Design the carriage that moves a vacuum valve's gate and presses it shut. In the shut position, x runs from the port's axis to the actuator, y rearward from the body's middle plane, z across.
- Body inside: 82 mm in z, 22 mm in y.
- Wheels: 4 mm axles at x ±11, y 3.75; wheels centred on z ±33.25, starting at ±29.
- Gate links: 4 mm pins at x 0.78 and −25.22, y 6.97; links fill z ±18.5 to ±22.5. The middle pair pushes rearward with 645 N each.
- Drive link: 3 mm thick, centred on y 0, with a 5 mm pin at x 12.5.
- Edge rollers: 3 mm stems along y at x −34.5 and 22, z ±36.5, in front of y −4.
- The gate's back rises to y −4.
- A return spring needs a face at x 6.5.
- 10⁻¹¹ mbar, 200 °C.
- 400 a year.

The carriage takes the gate's load from the links and hands it to wheels further out. I mill it from 304 as a U: two arms 5.8 mm thick, joined by a cross bar at the actuator end. The open end leaves room for the gate's lugs, and the bar's face at x 6.5 takes the spring.

The arms start at z 22.7, 0.2 mm outside the links. Four ears, 5 mm thick, reach out to hold the roller stems.

Links and wheels are 12.75 mm apart in z, so each side bends the bar with 645 x 12.75 = 8,220 N·mm. The bar is 12.5 mm wide and, cut back in front for the drive link, 8.9 mm deep. At its pin hole 79 mm³ of section modulus remains, giving about 105 MPa against a proof stress of 205. At the 200 °C bake the proof stress falls to about 140, so the bar still holds with the gate shut, by a factor of about 1.3.

The holes for the 4 mm pins and axles are reamed to 3.97 mm for a press fit. Two axle holes end blind in the bar, so 2 mm drillings from the back vent them.

The part in FreeCAD (millimetres):

```python
"""Carriage, from the brief's origin. Here z runs rearward (the brief's y) and y runs across (the brief's z).

Names ending in _Y and _Z keep the brief's axes.
"""

from math import cos, radians, sin
import FreeCAD as App
import Part
from FreeCAD import Vector

BODY_W = 88
BODY_T = 28
WALL = 3
ROOM_W = BODY_W - 2 * WALL
ROOM_T = BODY_T - 2 * WALL
VENT_D = 2
END_PLAY = 0.2
EDGE_PLAY = 0.5
TIGHT = 0.03
GATE_T = 5
GATE_FACE = -ROOM_T / 2
GATE_BACK = GATE_FACE + GATE_T
DOWEL_D, DOWEL_L, CROSS_SHAFT_L, GATE_PIN_Y, IDLER_X = 4, 10, 45, -2, -26
DOWEL_HOLE = DOWEL_D - TIGHT
TOGGLE_L = 9
TOGGLE_T = 4
LIFT = 2
LEAN = 5  # the gate links stop short of upright, so that the seal also presses the carriage toward the actuator, against the drive link
WHEEL_D = 14.5
WHEEL_X = (-11, 11)
ARM_IN, CARRIAGE_BACK, BAR_X, CARRIAGE_R = CROSS_SHAFT_L / 2 + END_PLAY, 10.5, (6.5, 19), 2.2
EAR_W, EAR_OUT, EAR_BACK, ARM_HOLE, LINK_ROOM = 6, 39.5, 1, 8.5, 17.5
GUIDE_X = (-34.5, 22)
GUIDE_SHANK = 3
EDGE_D = 8
AXLE_PRESS = 5.5
CARRIAGE_FRONT, WHEEL_Y = GATE_BACK + LIFT, (ROOM_T - WHEEL_D) / 2
TOGGLE_X, TOGGLE_Y = TOGGLE_L * sin(radians(LEAN)), GATE_PIN_Y + TOGGLE_L * cos(radians(LEAN))
TOGGLE_Z = CROSS_SHAFT_L / 2 - TOGGLE_T
ARM_OUT = TOGGLE_Z + DOWEL_L
AXLE_VENT_Z = ARM_OUT - AXLE_PRESS - VENT_D / 2
GUIDE_Z = (ROOM_W - EDGE_D) / 2 - EDGE_PLAY
CRANK_T = 2.5
LINK_T = 3
WRIST_X = 12.5
PIN_D = 5
CHEEK = (LINK_T + END_PLAY) / 2
PIN_GRIP = 2 * (CHEEK + CRANK_T)
PIN_HEAD_D = 6.5
SIDES = (-1, 1)

nose, tail = GUIDE_X[0] - EAR_W / 2, GUIDE_X[1] + EAR_W / 2
height = CARRIAGE_BACK - CARRIAGE_FRONT
side = [(BAR_X[1], ARM_IN), (tail, ARM_OUT), (tail, EAR_OUT), (tail - EAR_W, EAR_OUT),
        (tail - EAR_W, ARM_OUT), (nose + EAR_W, ARM_OUT), (nose + EAR_W, EAR_OUT), (nose, EAR_OUT),
        (nose, ARM_IN), (BAR_X[0], ARM_IN)]
outline = side + [(x, -y) for x, y in reversed(side)]
points = [Vector(x, y, CARRIAGE_FRONT) for x, y in outline]
plan = Part.Face(Part.makePolygon(points + points[:1]))
carriage = plan.extrude(Vector(0, 0, height))
carriage = carriage.makeFillet(CARRIAGE_R, [e for e in carriage.Edges if e.BoundBox.ZLength > height / 2])

# room for the drive link
carriage = carriage.cut(Part.makeBox(-2 * nose, 2 * LINK_ROOM, ROOM_T, Vector(nose, -LINK_ROOM, CHEEK - ROOM_T)))

ear_room = EAR_OUT - ARM_OUT
for s in SIDES:  # clears the wheels and the body's corners
    corner = Vector(nose, s * EAR_OUT - ear_room, EAR_BACK)
    carriage = carriage.cut(Part.makeBox(-2 * nose, 2 * ear_room, ROOM_T, corner))

bore_depth = CARRIAGE_BACK + CHEEK - PIN_GRIP
carriage = carriage.cut(Part.makeCylinder(PIN_D / 2, height + 2, Vector(WRIST_X, 0, CARRIAGE_FRONT - 1)))
carriage = carriage.cut(Part.makeCylinder((PIN_HEAD_D + 0.5) / 2, bore_depth + 1,
                                          Vector(WRIST_X, 0, CARRIAGE_BACK - bore_depth)))

for s in SIDES:
    for x in GUIDE_X:
        carriage = carriage.cut(Part.makeCylinder(GUIDE_SHANK / 2, height + 2,
                                                  Vector(x, s * GUIDE_Z, CARRIAGE_FRONT - 1)))

    for x, z in [(x + TOGGLE_X, TOGGLE_Y) for x in (IDLER_X, 0)] + [(x, WHEEL_Y) for x in WHEEL_X]:
        carriage = carriage.cut(Part.makeCylinder(DOWEL_HOLE / 2, 2 * ARM_HOLE,
                                                  Vector(x, s * ARM_OUT - ARM_HOLE, z), Vector(0, 1, 0)))

    # vents the blind axle holes
    carriage = carriage.cut(Part.makeCylinder(VENT_D / 2, CARRIAGE_BACK - WHEEL_Y + 1,
                                              Vector(WHEEL_X[1], s * AXLE_VENT_Z, WHEEL_Y)))

result = carriage.removeSplitter()
Part.show(result)
```
